- Carries the emergency weight's release gear in a flooded tail, between two upright side plates.
- Datum: the weight's vertical axis at mid-thickness of the shelf; x runs aft, u sideways.
- Side plates: inner faces at u = ±60, with M4 screws coming in at x = −18 and 64, level with the datum.
- Below: a release block of 54 x 50 mm with M5 threads at x = 0, u = ±18. It holds the 5 kg weight; block and fittings bring this to 6 kg.
- Also below: up to 2.7 kg of trim plates on two M6 rods at x = 54, u = ±25.
- Above: a foam block that needs a flat seat and two M5 threads at x = 10, u = ±40.
- Ribs limit x to ±84.
- Shock 2 g; sea water.
- 10 a year.

The load is small: 8.7 kg at 2 g is 171 N. Taken at the middle of the 120 mm span, that gives 5.1 N m and under 3 MPa in a 110 x 10 mm section. The threads in the edges set the thickness instead: 10 mm leaves 3 mm of metal above and below each M4.

I mill it from 6061-T6 plate in two set-ups and tap the edges in a jig. Laser-cut edges would not give the squared 120 mm width on which the side plates are drawn up.

The shelf runs from x = −30 to 80. That covers the release block ahead and the trim rods behind, and stops 4 mm short of the rib. The block's two screws are countersunk from above, so the foam lies flat over them. The rods and foam screws have threads right through, so water can't stand in them. Hard anodising protects the faces.

The part in build123d (millimetres):

```python
"""Release shelf. Its underside is at z = 0, so the datum at mid-thickness is at z = 5; y is u."""

from collections import namedtuple
from build123d import *

Drill = namedtuple("Drill", "at along d depth through tap tap_depth pitch sink ream", defaults=(False, 0, 0, 0, 0, 0))
PITCH = {3: 0.5, 4: 0.7, 5: 0.8, 6: 1, 8: 1.25, 10: 1.5}
CLEARANCE = {3: 3.4, 4: 4.5, 5: 5.5, 6: 6.6, 8: 9, 10: 11}
SUNK_HEAD = {4: 8.96, 5: 11.2, 6: 13.44, 8: 17.92}  # ISO 10642
SUNK_BY = 0.15
IN = (0, 0, -1)


def on(z, spots, along=IN):
    """Mouths of holes in the plane z."""
    return [((x, y, z), along) for x, y in spots]


def clearance(size, depth, mouths, sunk=False):
    return [Drill(at, along, CLEARANCE[size], depth, True, sink=SUNK_HEAD[size] + 2 * SUNK_BY if sunk else 0) for at, along in mouths]


def tapped(size, depth, mouths, through=False, pitch=0):
    step = pitch or PITCH[size]
    drill = round(round((size - step) * 10 + 0.49) / 10, 1)
    return [Drill(at, along, drill, depth if through else depth + 2 * step, through, size, depth, step) for at, along in mouths]


CHEEK_U = 60
CROSS_T = 10
TRIM_RODS = [(0, 25), (0, -25)]
TAIL_TRIM = {2650: 1}
WEIGHT_S = 2596
RELEASE_BOLTS = [(0, 18), (0, -18)]
RELEASE_SHELF, RELEASE_SHELF_SCREWS = (-30, 80), (-18, 64)  # aft of the weight's axis
BAY_FOAM_BOLTS = [(10, 40), (10, -40)]


def drill(holes, sculpted=False):
    """Cuts the holes into the part that is being built; threads are drawn at their major diameter."""
    kinds = {}
    for hole in holes:
        kinds.setdefault(hole[2:], []).append(hole)
    for alike in kinds.values():
        hole = alike[0]
        past = 1.5 if hole.through else 1
        steps = [(hole.ream or hole.d, hole.depth + past)] + [(hole.tap, hole.tap_depth + past)] * bool(hole.tap)
        with Locations(*[Plane(h.at, z_dir=h.along).offset(-1).location for h in alike]):
            for d, depth in steps:
                Cylinder(d / 2, depth, align=(Align.CENTER, Align.CENTER, Align.MIN), mode=Mode.SUBTRACT)
            if hole.sink:
                sink = Solid.make_cone(hole.sink / 2 + 1, hole.d / 2 - 0.5, (hole.sink - hole.d) / 2 + 1.5)
                add(sink.transform_geometry(Matrix()) if sculpted else sink, mode=Mode.SUBTRACT)


def windows(spots):
    for x, y, d in spots:
        with Locations((x, y)):
            Circle(d / 2, mode=Mode.SUBTRACT)


def edge_screws(xs, z):
    """Tapped holes in both edges of a member that stands between the side plates."""
    return tapped(4, 13.5, [((x, side * CHEEK_U, z), (0, -side, 0)) for x in xs for side in (1, -1)])


def cross_outline(start, end, openings=()):
    with BuildSketch() as member:
        with Locations(((start + end) / 2, 0)):
            RectangleRounded(end - start, 2 * CHEEK_U, 5)
        windows(openings)
    return member.sketch


def shifted(s, spots):
    return [(s + x, y) for x, y in spots]


TAIL_TRIM_RODS = [spot for s in TAIL_TRIM for spot in shifted(s - WEIGHT_S, TRIM_RODS)]
RELEASE_SHELF_HOLES = (clearance(5, CROSS_T, on(CROSS_T, RELEASE_BOLTS), sunk=True) + tapped(6, CROSS_T, on(CROSS_T, TAIL_TRIM_RODS), through=True)
                       + tapped(5, CROSS_T, on(CROSS_T, BAY_FOAM_BOLTS), through=True))
RELEASE_SHELF_EDGE_HOLES = edge_screws(RELEASE_SHELF_SCREWS, CROSS_T / 2)


def release_shelf_outline():
    return cross_outline(*RELEASE_SHELF)


outline = release_shelf_outline()
thickness = CROSS_T
holes = RELEASE_SHELF_HOLES + RELEASE_SHELF_EDGE_HOLES

with BuildPart() as part:
    extrude(outline, thickness)
    drill(holes)

result = part.part
```
